Top frame of an android's head; it carries the brow drives and the covers. Datum: 62 mm behind the midpoint between the eyes; x sideways, y back, z up. Everything is mirrored.

- The frame below ends at z 37.5. Its tabs rise with outer faces at x 15 and 2 mm screw holes at y -36, z 46 and y 5, z 44.
- Two servos per side, 23 x 12 mm, put in from outside: axes crosswise at y -22, z 62 and 46, cases from y -28 to -5, lug holes 28 mm apart, lug seats at x 19.
- Two brow levers per side share a pivot at y -44, z 29: hubs from x 19.2 to 34.5, on a 4 mm shoulder 25 mm long with an M2.5 end. Each link pushes 31 N.
- Face shell: seat at x 50, y 1, z 55.
- Skull: seat facing outward at x 59.5, y -15, z 55.
- Circuit board: seat at x 17, y 65, z 54.
- 100 a year.

All the seats hang on two upright walls, 4 mm thick, with outer faces at x 19. That puts them just outside the lower frame's tabs and level with the servo lugs. A 3 mm roof joins them at the top.

The pivots are the hard part: each sticks out over 15 mm with two levers on it. A 7.6 mm bar runs across between the walls on that axis, so the shoulder can stand 9.3 mm deep in a reamed 4 mm bore. The shoulder takes the bending, and the thread, in a brass insert at the bore's floor, only clamps.

Servo windows have 0.2 mm of play, a lead-in, and a corner notch through which the lead passes. Arms reach out to face shell and skull, and two posts run back to the board. Sintered PA12 makes all this as one piece at 100 a year; only the pivot bores are machined afterwards.

The model, in FreeCAD:

```python
"""Brow base. Carries the brow drives, the top of the face shell, the rear skull and the controller."""

import FreeCAD as App
import Part
from FreeCAD import Vector

SIDE_SCREW = (59.5, -15, 55)
SHELL_SCREW, WING_Y, WING_H = (50, 55), (1, 9), 8  # x, z
MICRO_LENGTH, MICRO_WIDTH, MICRO_NOSE, MICRO_HOLE_OUT, MICRO_HORN_FACE = 23, 12, 6, 2.5, 15.5
MICRO_HOLES = (-MICRO_NOSE - MICRO_HOLE_OUT, MICRO_LENGTH - MICRO_NOSE + MICRO_HOLE_OUT)  # 28 mm apart
LEAD_UP, LEAD_NOTCH = 4.4, (2.4, 3.2)  # a lead leaves its case so far above the axis, and passes a notch in the window's corner as the servo goes in
WALL_X, WALL_T, PLAY = 19, 4, 0.2
WALL_IN = WALL_X - WALL_T
CRANK_X = WALL_X + MICRO_HORN_FACE
FLOOR_T, BROW_SPLIT, FRAME_TOP = 3, 37.5, 72
TAB_SCREWS = [(-36, 46), (5, 44)]  # y, z
PIVOT_HOLE = 4
PIN_PILOT = 1.6
SMALL_PILOT = 1.7
PILOT = 2.3
LONG_PIVOT = 25
PIVOT_INSERT = (2.5, 3.5, 4)
CONTROLLER_Y = 65
CONTROLLER_Z = 22
CONTROLLER_HOLES = (34, 64)
BROW_PIVOT = (-44, 29)
DRIVES = {"inner brow": (-22, 62), "outer brow": (-22, 46)}  # y, z of the servo's axis
X = Vector(1, 0, 0)
Y = Vector(0, 1, 0)


def block(xs, ys, zs):
    return Part.makeBox(xs[1] - xs[0], ys[1] - ys[0], zs[1] - zs[0], Vector(xs[0], ys[0], zs[0]))


def peg(at, along, d, length):
    return Part.makeCylinder(d / 2, length, Vector(*at), along)


def bore(at, along, d, depth, lead=0.3):
    """A hole from a face, with a lead-in."""
    return [peg(at, along, d, depth), Part.makeCone(d / 2 + lead, d / 2, lead, Vector(*at), along)]


def slab(corners, x0, x1):
    """Extrudes a side view (y, z) from x0 to x1."""
    points = [Vector(x0, y, z) for y, z in corners]
    return Part.Face(Part.makePolygon(points + points[:1])).extrude(X * (x1 - x0))


def strap(y0, y1, z, r, x0, x1):
    """A bar with round ends about y0 and y1."""
    a, b = Vector(x0, y0, z - r), Vector(x0, y1, z - r)
    c, d = Vector(x0, y1, z + r), Vector(x0, y0, z + r)
    wire = Part.Wire([
        Part.LineSegment(a, b).toShape(),
        Part.Arc(b, Vector(x0, y1 + r, z), c).toShape(),
        Part.LineSegment(c, d).toShape(),
        Part.Arc(d, Vector(x0, y0 - r, z), a).toShape()])
    return Part.Face(wire).extrude(X * (x1 - x0))


def rectangle(x, ys, zs):
    points = [Vector(x, ys[0], zs[0]), Vector(x, ys[1], zs[0]), Vector(x, ys[1], zs[1]), Vector(x, ys[0], zs[1])]
    return Part.makePolygon(points + points[:1])


def window(y, z, inside):
    """The way for a servo's case from its seat inward, with a lead-in and a notch for its lead."""
    front, back = y - MICRO_NOSE, y + MICRO_LENGTH - MICRO_NOSE
    ys = (front - PLAY, back + PLAY)
    zs = (z - MICRO_WIDTH / 2 - PLAY, z + MICRO_WIDTH / 2 + PLAY)
    notch_z = z + LEAD_UP + PLAY
    case = block((inside, WALL_X), ys, zs)
    notch = block((inside, WALL_X), (back, back + LEAD_NOTCH[0]), (notch_z - LEAD_NOTCH[1] / 2, notch_z + LEAD_NOTCH[1] / 2))
    mouth = Part.makeLoft([
        rectangle(WALL_X, (ys[0] - 0.3, ys[1] + 0.3), (zs[0] - 0.3, zs[1] + 0.3)),
        rectangle(WALL_X - 0.3, ys, zs)], True, True)
    return [case, notch, mouth]


def servo_seats():
    """Windows and screw holes for the servos, in the left wall."""
    cuts = []
    for y, z in DRIVES.values():
        cuts += window(y, z, 0.2)
        for hole in MICRO_HOLES:
            cuts += bore((WALL_X, y + hole, z), -X, PIN_PILOT, 6, 0.2)
    return cuts


def tab_holes():
    cuts = []
    for y, z in TAB_SCREWS:
        cuts += bore((WALL_X, y, z), -X, 2.4, WALL_T)
    return cuts


def pivot_sunk(shoulder, face, hub_end):
    """How deep a pivot's shoulder stands behind the face that it is screwed into, for its head to lie just off the hub's end."""
    return shoulder - (hub_end + PLAY - face)


def pivot_seat(x, y, z, sunk):
    """A pivot's shoulder stands in a reamed bore, so that its thread isn't bent, and is tightened onto the brass insert in the bore's floor."""
    _, hole, length = PIVOT_INSERT
    return bore((x, y, z), -X, PIVOT_HOLE, sunk) + [peg((x, y, z), -X, hole, sunk + length + 1.5)]


def mirrored(shapes):
    return [shape.mirror(Vector(0, 0, 0), X) for shape in shapes]


(py, pz), (sx, sy, sz) = BROW_PIVOT, SIDE_SCREW
wing_x, wing_z = SHELL_SCREW
post_x, post_z, post_start = CONTROLLER_HOLES[0] / 2, CONTROLLER_Z + CONTROLLER_HOLES[1] / 2, WING_Y[1] - 1

# Across both sides
crossbar = peg((-WALL_X, py, pz), X, 7.6, 2 * WALL_X)
floor = block((-WALL_X, WALL_X), (-30, -4), (FRAME_TOP - FLOOR_T, FRAME_TOP))

# Left side
wall = slab([(py - 3.5, pz), (py + 3.5, pz), (py + 3.5, BROW_SPLIT), (WING_Y[1], BROW_SPLIT), (WING_Y[1], 62), (0, FRAME_TOP), (-36, FRAME_TOP), (py - 3.5, 44)], WALL_IN, WALL_X)
# An arm from the wall to the face shell
wing = block((WALL_IN, wing_x + 4), WING_Y, (wing_z - WING_H / 2, wing_z + WING_H / 2))
side_arm = strap(sy, sum(WING_Y) / 2, sz, 2.8, sx - 6.5, sx)
board_post = slab([(post_start, post_z - 4), (CONTROLLER_Y, post_z - 3), (CONTROLLER_Y, post_z + 3), (post_start, post_z + 4)], post_x - 3, post_x + 3)
side = [wall, wing, side_arm, board_post]

cuts = [peg((wing_x, WING_Y[1], wing_z), -Y, 3.2, WING_Y[1] - WING_Y[0])]
cuts += bore((sx, sy, sz), -X, SMALL_PILOT, 6.5)
cuts += bore((post_x, CONTROLLER_Y, post_z), -Y, PILOT, 9)
cuts += servo_seats()
cuts += tab_holes()
cuts += pivot_seat(WALL_X, py, pz, pivot_sunk(LONG_PIVOT, WALL_X, CRANK_X))

part = crossbar.multiFuse([floor] + side + mirrored(side)).removeSplitter()
result = part.cut(cuts + mirrored(cuts)).removeSplitter()
Part.show(result)
```
